Grippers bolt to the underside of a palletizing arm's wrist. The part between gripper and reducer is wanted, 300 a year.

Heights run up from the tool face; azimuths are about the common axis.

- Below: ISO 9409-1-125-6-M10, that is 160 outside, an 80 H7 recess, six M10 on a 125 circle from 0°, and a 10 H7 dowel hole at 30°.
- Above: the reducer's rotating carrier, 112 mm across, ends at 27 mm. It has twelve M8 threads, 14 deep, at radius 48.5, in three groups about 90°, 210° and 330°; within a group they lie 19° apart. A 6 mm dowel stands 10 mm out at radius 32, 90°.
- The reducer's fixed case starts at 35 mm.
- The carrier's 38 mm hollow is full of grease, and so are three 42 mm gear pockets that open into it and onto the carrier's end, at radius 31.25, 30°, 150° and 270°. An O-ring round the carrier, at 30 mm, seals against the part outside the screws. The grease must not drip on the goods, and is changed with the gripper on; the wrist housing has the other port, at 99 mm.
- Torque: 412 N m rated, 1,029 peak; load 180 kg.

Both faces are round and share an axis, so C45 is turned, then drilled and milled; blackening protects it without upsetting the fits.

A 6 mm deep pilot takes the carrier and centres the flange. The rim ends at 33 mm, 2 mm below the fixed case. The dowel enters a slot that points at the axis, so it only clocks.

Twelve M8 screws go up from the tool face, their heads sunk below it. With 26 kN each and a friction of 0.12 they hold 12 × 26 × 0.12 × 0.0485 = 1.8 kN m, above the 1.03 peak.

Grease decides the middle. A 40 mm pocket under the carrier's hollow ends 6 mm above the recess, so the plate's middle stays closed, and the dowel's slot is blind too. A plugged M10 × 1 port runs in from the side between two tool screws and opens into the pocket: grease is changed with the gripper in place.

The twelve screw holes do go through the plate, and they lie inside the carrier's O-ring. The joint that parts them from the gear pockets is 1.8 mm wide at the narrowest: too narrow for an O-ring, and left bare it would let grease creep past the screws' heads and drip. So it is sealed with anaerobic flange sealant, rolled thinly onto the carrier's end, right round every screw hole, before the flange is screwed on. The flange's own seat isn't coated, because it also faces the open gear pockets, where sealant wouldn't cure and would get into the grease. Both faces are degreased first, and grease is filled in only when the sealant has cured. The film fills no more than the roughness, so the faces still meet metal to metal and the screws keep their pull. Whenever the flange has been off, both faces are cleaned and the joint is sealed anew.

The part in CadQuery (millimetres):

```python
"""Tool flange."""

import math
import cadquery as cq

LEAD = 0.8  # lead-in chamfers
SLIP = 0.03
RUN = 0.05
PITCH = {3: 0.5, 4: 0.7, 5: 0.8, 6: 1, 8: 1.25, 10: 1.5, 12: 1.75, 16: 2, 20: 2.5}
TAP_DRILL = {3: 2.5, 4: 3.3, 5: 4.2, 6: 5, 8: 6.8, 10: 8.5, 12: 10.2, 16: 14, 20: 17.5}
CLEARANCE = {3: 3.4, 4: 4.5, 5: 5.5, 6: 6.6, 8: 9, 10: 11, 12: 13.5, 16: 17.5, 20: 22}
COUNTERBORE = {6: 11, 8: 14, 10: 18, 12: 20, 16: 26, 20: 33}
DOWELS = {10: 30, 6: 20, 20: 50}  # diameter and length; half of it is pressed in
SLOT_TRAVEL = 2  # by which the slot for a reducer's dowel is longer than wide


def polar(radius, angle, centre=(0, 0)):
    return (centre[0] + radius * math.cos(math.radians(angle)), centre[1] + radius * math.sin(math.radians(angle)))


def groups_of(rows, first, centre=(0, 0)):
    """Three like groups of holes, as between the cranks of a cycloidal reducer. rows: (radius, count, step)."""
    return [polar(r, first + 120 * g + step * (k - (n - 1) / 2), centre) for g in range(3) for r, n, step in rows for k in range(n)]


WRIST_RV_LENGTH, WRIST_RV_CARRIER, WRIST_RV_FLANGE_SPAN = 70, 112, (20, 40)
WRIST_RV_CARRIER_SCREW, WRIST_RV_CARRIER_ROWS = 8, ((48.5, 4, 19),)
WRIST_RV_DOWEL, WRIST_RV_CARRIER_DOWEL = 6, (32, 0)  # the latter: radius and azimuth

NECK_FACE = 77
WRIST_RV_FOOT = NECK_FACE + WRIST_RV_FLANGE_SPAN[0]  # its plain end, which looks up

TOOL_FACE, TOOL_RECESS, TOOL_CIRCLE, TOOL_BODY, TOOL_THICK, TOOL_PORT = 160, (80, 8), 125, 148, 33, 20.5
TOOL_SEAT = WRIST_RV_FOOT - WRIST_RV_LENGTH  # anaerobic flange sealant on the carrier's end keeps grease out of the screw holes here
TOOL_GROUPS = 90

recess_r = TOOL_RECESS[0] / 2
face_r = (TOOL_FACE - SLIP) / 2
body_r = TOOL_BODY / 2
carrier_r = WRIST_RV_CARRIER / 2
TOOL_SECTION = [
    (0, TOOL_RECESS[1]), (recess_r, TOOL_RECESS[1]),
    (recess_r, 0.5), (recess_r + 0.5, 0),
    (face_r - LEAD, 0), (face_r, LEAD),
    (face_r, 6), (71, 6), (71, 14), (body_r, 14),
    (body_r, TOOL_THICK - 1), (body_r - 1, TOOL_THICK),
    (carrier_r + LEAD, TOOL_THICK), (carrier_r, TOOL_THICK - LEAD),
    (carrier_r, TOOL_SEAT), (20, TOOL_SEAT), (20, 14), (0, 14),
]


def make_tool_flange():
    part = cq.Workplane("XZ").polyline(TOOL_SECTION).close().revolve(360, (0, 0), (0, 1))

    # carrier screws
    spots = cq.Workplane("XY").pushPoints(groups_of(WRIST_RV_CARRIER_ROWS, TOOL_GROUPS))
    part = part.cut(spots.circle(CLEARANCE[WRIST_RV_CARRIER_SCREW] / 2).extrude(TOOL_SEAT + 0.5))
    part = part.cut(spots.circle(COUNTERBORE[WRIST_RV_CARRIER_SCREW] / 2).extrude(10, combine=False))

    # tool screws
    drill_depth = 16 + math.ceil(3 * PITCH[10])
    part = part.cut(cq.Workplane("XY").polarArray(TOOL_CIRCLE / 2, 0, 360, 6).circle(TAP_DRILL[10] / 2).extrude(drill_depth))
    part = part.cut(cq.Workplane("XY").polarArray(TOOL_CIRCLE / 2, 0, 360, 6).circle(10 / 2).extrude(16))

    # tool dowel
    part = part.cut(cq.Workplane("XY").pushPoints([polar(TOOL_CIRCLE / 2, 30)]).circle(10 / 2).extrude(12))

    # carrier dowel slot: it points at the centre of the pilot, so that the pilot centres and the dowel only clocks
    width = WRIST_RV_DOWEL + RUN
    azimuth = TOOL_GROUPS + WRIST_RV_CARRIER_DOWEL[1]
    part = part.cut(
        cq.Workplane("XY", origin=(0, 0, TOOL_SEAT + 0.5))
        .pushPoints([polar(WRIST_RV_CARRIER_DOWEL[0], azimuth)])
        .slot2D(SLOT_TRAVEL + width, width, azimuth)
        .extrude(-(DOWELS[WRIST_RV_DOWEL] / 2 + 1 + 0.5))
    )

    # grease port, M10 x 1
    mouth = (0, -TOOL_BODY / 2 - 0.5, TOOL_PORT)
    part = part.cut(cq.Workplane("XZ", origin=mouth).circle((10 - 1) / 2).extrude(-(57 + 0.5)))
    part = part.cut(cq.Workplane("XZ", origin=mouth).circle(10 / 2).extrude(-(12 + 0.5)))
    return part


result = make_tool_flange()
```
